- Closes the rear of a pneumatic cylinder, airtight, and must come out for service.
- Must hold 8 bar over a 42 mm circle; -10 to 60 °C.
- Datum: the body's rear face, z = 0.
- Seat: recess Ø42, ending in a step at z = 7.5, where the bore narrows to about Ø41.
- Behind: a retaining ring 1.75 thick, in a groove from z = 2 to 3.85. A mounting spigot reaches in to z = 1.5.
- In front, with the piston fully back: piston face at z = 8, and the head of its central bolt, Ø9.5, reaching back to z = 6.5.
- 1,000 a year.

The space between step and ring sets the thickness: 3.6 mm, from z = 3.9 to 7.5, with 0.15 of end play so that the ring always snaps in. The diameter is 41.9, a slip fit in the recess.

The bolt's head would strike a flat cap by 1 mm. A recess 11 across and 1.5 deep clears it by 0.5 and leaves 2.1 mm of metal. Even if the whole cap were that thin, 8 bar would give 1.24 × 0.8 × 21²/2.1² = 99 MPa. Aluminium 6061-T6 yields at about 270, so steel isn't needed.

A groove in the rim, 39.6 across and 2 wide, takes an O-ring 39.5 x 1.5. The 1.2 mm gap squeezes it by 20%. Sealing on the rim works wherever the cap sits within its end play.

A flat back, 3.9 mm down the recess, would give no hold to pull the cap out for service against the O-ring's grip. So a boss at the centre of the back, 10 across and 2 high, has a blind M3 thread 1.5 deep for a pulling screw. The boss ends at z = 1.9, or 1.75 with the end play taken up, which clears the spigot by 0.25. A tap drill 2.5 deep gives a bottoming tap two pitches of run-out and, with 0.75 for the drill's point, leaves 0.85 mm of metal under the bolt head's recess, so the cap stays airtight. That web spans only the drill's 2.5 mm, and 8 bar gives it 1.24 × 0.8 × 1.25²/0.85² = 2 MPa. Round the hole, the boss makes the cap 4.1 thick.

The cap is turned from bar, back first, and parted off. Soft jaws then hold its rim while the front is faced and recessed. It is hard anodised with the thread plugged, since the coating would tighten it.

The part in CadQuery (millimetres):

```python
"""Rear cap."""

import cadquery as cq

EDGE = 0.3
RECESS_D = 42  # H9 centring recess, which also takes the cap
STEP_Z = 7.5  # the cap's seat
CAP_D, CAP_Z = RECESS_D - 0.1, 3.9  # 0.15 of end play behind the retaining ring
CAP_RELIEF_D, CAP_RELIEF_DEPTH = 11, 1.5  # clears the bolt's head
CAP_GROOVE_D, CAP_GROOVE_Z, CAP_GROOVE_W = 39.6, 4.7, 2  # squeezes the O-ring by 20%
PULL_BOSS_D, PULL_BOSS_Z = 10, 1.9  # clears the mounting spigot by 0.25 with the end play taken up
PULL_M, PULL_DEPTH = 3, 1.5  # blind thread for a pulling screw
PULL_DRILL_D, PULL_DRILL_DEPTH, PULL_DRILL_POINT = 2.5, 2.5, 0.75  # leaves 0.85 under the bolt head's recess

cap = (
    cq.Workplane("XY", origin=(0, 0, CAP_Z))
    .circle(CAP_D / 2)
    .extrude(STEP_Z - CAP_Z)
    .faces(">Z")
    .edges()
    .chamfer(EDGE)
)
groove = (
    cq.Workplane("XY", origin=(0, 0, CAP_GROOVE_Z))
    .circle(RECESS_D / 2)
    .circle(CAP_GROOVE_D / 2)
    .extrude(CAP_GROOVE_W)
)
cap = cap.cut(groove).faces(">Z").workplane().hole(CAP_RELIEF_D, CAP_RELIEF_DEPTH)

# Boss on the back, with the thread for the pulling screw
boss = (
    cq.Workplane("XY", origin=(0, 0, PULL_BOSS_Z))
    .circle(PULL_BOSS_D / 2)
    .extrude(CAP_Z - PULL_BOSS_Z)
)
thread = (
    cq.Workplane("XZ", origin=(0, 0, PULL_BOSS_Z))
    .polyline([
        (0, 0),
        ((PULL_M + EDGE) / 2, 0),
        (PULL_M / 2, EDGE / 2),
        (PULL_M / 2, PULL_DEPTH),
        (PULL_DRILL_D / 2, PULL_DEPTH),
        (PULL_DRILL_D / 2, PULL_DRILL_DEPTH),
        (0, PULL_DRILL_DEPTH + PULL_DRILL_POINT),
    ])
    .close()
    .revolve(360, (0, 0), (0, 1))
)

result = cap.union(boss).cut(thread)
```
